The drone's right outer wing is moulded hollow and open underneath. This part closes it and completes the aerofoil's lower face. Datum: leading edge at the inner joint; x outboard, y rearward.

The wing tapers from 257 mm chord and 32 mm thickness at x 0 to 227 and 28.3 at x 554, then rounds into the tip. A plastic rib covers the foam up to x 11.

Open cells run from x 15 to 634, with ribs 60 to 75 mm apart. They begin 13 mm behind the leading edge; beyond x 554 that line slants back to y 48. Spar grooves lie at y 40 and 170, the rear one reaching y 174.5. Outboard of x 428 the cells reach y 182. Aileron hinge slots begin at y 178, and the aileron ends at x 401.

People grip the wing here to rig it: allow a thumb's 20 N anywhere. 600 a year.

The lid is part of the wing's skin, so it is steam moulded in foam like the panel it is glued to. Both then move alike with heat, and the seam can be repaired with the same glue.

It is 5 mm thick throughout. The cells are 57 to 72 mm wide between ribs, and up to 169 mm long near the tip. Where the ribs stand 69 mm apart, a thumb's 20 N strains a skin of that thickness by an estimated 1.1%. In the widest cells, 72 mm against 66, it is up to 1.1% × 72 / 66 = 1.2%. Both are still to be tested. At 150 kg/m³ the lid weighs 105,000 mm² × 5 mm × 0.15 g/cm³ = 79 g.

The front edge laps the cells by 4 mm, and so does the outboard end. The rear edge stops at y 174.6. It just covers the spar groove and leaves 3.4 mm of wing foam before the hinge slots. Past the aileron, from x 407.5, it steps back to y 186 to cover the deeper cells.

Its outer face follows the aerofoil, and its inner face lies parallel to it.

CAD program (CadQuery, mm):

```python
"""Outer wing lid right, drawn in its place on the aircraft: x to the right from the centre plane, y forward from the leading edge, z up from the floor.
The brief's x 0 is x 426 here, its y runs the other way, and the leading edge lies at z 212."""

import math
import cadquery as cq

WEB = 3.3
LID_LAP = 4
OUTER_SKIN = 5  # the outer wings have no film, and are gripped to rig them: a thumb's 20 N strain a skin by up to an estimated 1.2%
CELL_FRONT = -13
OUTER_RIBS = (439, 508, 577, 646, 715, 784, 853, 913, 988, 1062)
TIP_CELL_REAR = -182  # beyond the aileron and the second spar
HALF_SPAN, CHORD, WING_DEPTH, WING_Z, INCIDENCE = 1090, 257, 32, 212, 2.9
CAMBER = 0.24  # of the section's thickness
EDGE = 3  # trailing edges, as thin as the foam fills
MID_X = 426
OUTER_ROWS = [(MID_X, 0, -CHORD, WING_DEPTH), (980, 0, -227, 28.3)]
TIP_ROWS = [OUTER_ROWS[-1], (1005, -2, -225.6, 27.6), (1028, -8, -224.4, 26.2), (1048, -18, -223.3, 24), (1064, -32, -222.4, 21),
            (1077, -53, -221.7, 16.5), (1085, -82, -221.3, 11.5), (HALF_SPAN, -128, -221, 5)]
SPARS = [(-40, 215, 15.3, 13, 911), (-170, 210, 13.3, 11, 851)]
AILERON_Y = -190
AILERON_END = 827
RIB_WIDTH = 11
END_GAP = 1.5
LEAF = (12, 8, 2.4)


def ordinate(s, depth, camber, edge):
    """Mean line and half thickness of a four-digit aerofoil at the share s of its chord."""
    half = 5 * depth * (0.2969 * math.sqrt(s) - 0.126 * s - 0.3516 * s**2 + 0.2843 * s**3 - 0.1036 * s**4) + edge * s / 2
    return camber * depth * (1 - ((s - 0.4) / (0.4 if s < 0.4 else 0.6)) ** 2), half


def chord_z(y):
    return WING_Z + y * math.tan(math.radians(INCIDENCE))


def wing_foil(x, front, back, depth):
    """The wing's aerofoil at x, from the trailing edge along the lower side and back over the upper."""
    points = []
    for t in (k / 14 for k in range(-14, 15)):
        s = t * t
        y, (mean, half) = front + (back - front) * s, ordinate(s, depth, CAMBER, EDGE)
        points.append((y, chord_z(y) + mean + math.copysign(half, t)))
    return cq.Workplane("YZ", origin=(x, 0, 0)).spline(points, parameters=list(range(29))).close().val()


def below_skin(rows, face, skin):
    """All that lies under the inside of a wing's upper (face 1) or lower (face -1) skin."""
    def section(x, front, back, depth):
        points = []
        for s in (0.015 + 0.935 * (k / 12) ** 1.7 for k in range(13)):
            y, (mean, half) = front + (back - front) * s, ordinate(s, depth, CAMBER, EDGE)
            points.append((y, chord_z(y) + mean + face * (half - skin)))
        return (
            cq.Workplane("YZ", origin=(x, 0, 0))
            .spline(points, parameters=list(range(13)))
            .lineTo(points[-1][0], 170)
            .lineTo(points[0][0], 170)
            .close()
            .val()
        )

    return cq.Workplane(obj=cq.Solid.makeLoft([section(*row) for row in rows], True))


def outer_wing_skin():
    wing = cq.Solid.makeLoft([wing_foil(*row) for row in OUTER_ROWS], True)
    tip = cq.Solid.makeLoft([wing_foil(*row) for row in TIP_ROWS])
    return cq.Workplane(obj=wing).union(cq.Workplane(obj=tip))


CORED_ROWS = [*OUTER_ROWS, *TIP_ROWS[2:6]]


def outer_lid_zone():
    start, corner, end = MID_X + RIB_WIDTH, OUTER_ROWS[-1][0], OUTER_RIBS[-1] - WEB / 2 + LID_LAP
    rear, front = AILERON_Y + LEAF[0] + 3.4, CELL_FRONT + LID_LAP
    step, tip_rear = AILERON_END + END_GAP + OUTER_SKIN, TIP_CELL_REAR - LID_LAP
    outline = [(start, rear), (step, rear), (step, tip_rear), (end, tip_rear), (end, SPARS[0][0] - 4), (corner + LID_LAP, front), (start, front)]
    prism = (
        cq.Workplane("XY", origin=(0, 0, 180))
        .polyline(outline)
        .close()
        .extrude(60)
        .edges("|Z")
        .edges(">X or >>X[-2] or <Y")
        .fillet(6)
        .edges(cq.selectors.NearestToPointSelector((step, rear, 210)))
        .fillet(3)
    )
    return below_skin(CORED_ROWS, -1, OUTER_SKIN).intersect(prism)


result = outer_wing_skin().intersect(outer_lid_zone())
```
